Design the bladed half of a suction fan's rotor for a window cleaning robot. A separate ring closes the blades on the inlet side. Datum: the inlet end of the hub, z = 0, positive toward the motor.

- Hub: brass, knurled, 6 mm outside, from z = 0 to 8.1.
- Closing ring: inner face at z = 2.5, eye 29.6 mm, outside 70 mm. Its grooves for the blades are 0.4 mm deep.
- Housing: bore 74.8 mm. The motor's boss, 13 mm across, starts at z = 8.5 and its mount at z = 9.3.
- Duty: about 2,800 Pa at 3.5 l/s, at 21,700 rpm; the motor may reach 22,500 rpm and gives 15 mN m.
- Turning: anticlockwise, seen from the inlet.
- The air is damp and may carry drops of cleaner.
- Balance matters, as the rotor hangs on the motor's shaft.
- Yearly need: 50,000.

At 22,500 rpm a 70 mm rim runs at 82 m/s. A ring at that speed carries density times speed squared: 1,360 x 82² = 9 MPa. That is little for glass-filled nylon, which also keeps thin blades stiff.

It is injection-moulded over the knurled hub, so the blades run true to the bore and nothing has to be pressed into plastic. A sleeve about 1.6 mm thick runs along the hub from z = 2 to the back plate, which it meets in a 1 mm radius.

Nine blades curve backward from radius 16 to 34.6 mm. With backward blades the torque rises less with the flow than with straight ones, which suits a cup that leaks more on rough glass. They are 1.2 mm thick at the root and taper for the mould. Their tips enter the ring's grooves for welding, and leave channels 4.3 mm high. Flat tips would only touch the grooves' floor and have nothing to melt. So each has a ridge along its middle for welding by ultrasound, 0.3 mm high, 0.4 mm wide at the foot and 0.05 mm at the crest. It melts down until the tip meets the floor. A ridge of 0.4 mm, the grooves' full depth, would hold the tips level with the grooves' mouths, and the ring could slip round. At 0.3 mm the tips stand 0.1 mm in the grooves before welding, and keep the ring in place.

The back plate is 1.3 mm thick, flush with the hub's end, and clears the motor's boss by 0.4 mm and the mount by 1.2 mm. The pressure itself must be tested.

Moulding alone doesn't give the balance. This half weighs about 9 g; if its mass lies 0.05 mm off the axis, it pulls at the shaft with 0.009 x 0.00005 x 2,356² = 2.5 N at 22,500 rpm. So each rotor is balanced after welding, by grinding a little off the back plate's edge: for that offset, 9 x 0.05 / 35 = 0.013 g on the heavy side.

The model, in CadQuery:

```python
"""Impeller. Centrifugal, with backward-curved blades: it draws through the closing ring's eye, and throws the air out at its rim.

Heights are the robot's: the inlet end of the hub, the brief's z = 0, lies at 35.5 here. Up is toward the motor in both.
"""

import math
import cadquery as cq

DRAFT = 0.6
Z_FAN_MOTOR = 47.5
FAN_SHAFT_L = 12
IMPELLER_D = 70
BLADES = 9
BLADE_T = 1.1
IMPELLER_T = 1.3
BLADE = [(16.6, 0), (25, 32), (34, 54)]  # radius and angle
FAN_HUB_D = 6
FAN_NOSE = 2
Z_FAN_HUB = Z_FAN_MOTOR - FAN_SHAFT_L
Z_SHROUD = 38
Z_BACK_PLATE = 42.3
BLADE_GROOVE = 0.4
RIDGE_W, RIDGE_H, RIDGE_DRAFT = 0.4, 0.3, 30  # on each blade's tip; it melts in welding, until the tip meets the groove's floor


def polar(radius, angle):
    return radius * math.cos(math.radians(angle)), radius * math.sin(math.radians(angle))


def upright(origin, outward):
    """A workplane with x along outward and y up."""
    return cq.Workplane(cq.Plane(origin, outward, outward.cross(cq.Vector(0, 0, 1))))


def drafted(points, width, root, tip, draft=DRAFT):
    """A round-ended blade or rib through three points of radius and angle, which narrows from the height root toward tip."""
    start, middle, end = [cq.Vector(*polar(*point)) for point in points]
    center = cq.Edge.makeThreePointArc(start, middle, end).arcCenter()
    radius = (start - center).Length
    angle = math.degrees((start - center).getAngle(end - center))
    wide = width / 2
    narrow = wide - abs(tip - root) * math.tan(math.radians(draft))

    wall = (
        upright(center, start - center)
        .polyline([(radius - wide, root), (radius + wide, root), (radius + narrow, tip), (radius - narrow, tip)])
        .close()
        .revolve(angle, (0, 0, 0), (0, 1, 0))
    )
    # the round ends
    for point, outward in [(start, center - start), (end, end - center)]:
        wall = wall.union(
            upright(point, outward)
            .polyline([(0, root), (wide, root), (narrow, tip), (0, tip)])
            .close()
            .revolve(180, (0, 0, 0), (0, 1, 0))
        )
    return wall


top, bore, nose = Z_BACK_PLATE + IMPELLER_T, FAN_HUB_D / 2, Z_FAN_HUB + FAN_NOSE
impeller = (
    cq.Workplane("XZ")
    .polyline([(bore, nose), (bore + 1.6, nose), (bore + 1.9, Z_BACK_PLATE), (IMPELLER_D / 2, Z_BACK_PLATE), (IMPELLER_D / 2, top), (bore, top)])
    .close()
    .revolve(360, (0, 0, 0), (0, 1, 0))
    .edges(cq.selectors.RadiusNthSelector(2))  # where the hub meets the back plate
    .fillet(1)
)

blade = drafted(BLADE, BLADE_T + 0.1, Z_BACK_PLATE, Z_SHROUD - BLADE_GROOVE)
ridge = drafted(BLADE, RIDGE_W, Z_SHROUD - BLADE_GROOVE, Z_SHROUD - BLADE_GROOVE - RIDGE_H, RIDGE_DRAFT)
blade = blade.union(ridge)
for k in range(BLADES):
    impeller = impeller.union(blade.rotate((0, 0, 0), (0, 0, 1), k * 360 / BLADES))

result = impeller
```
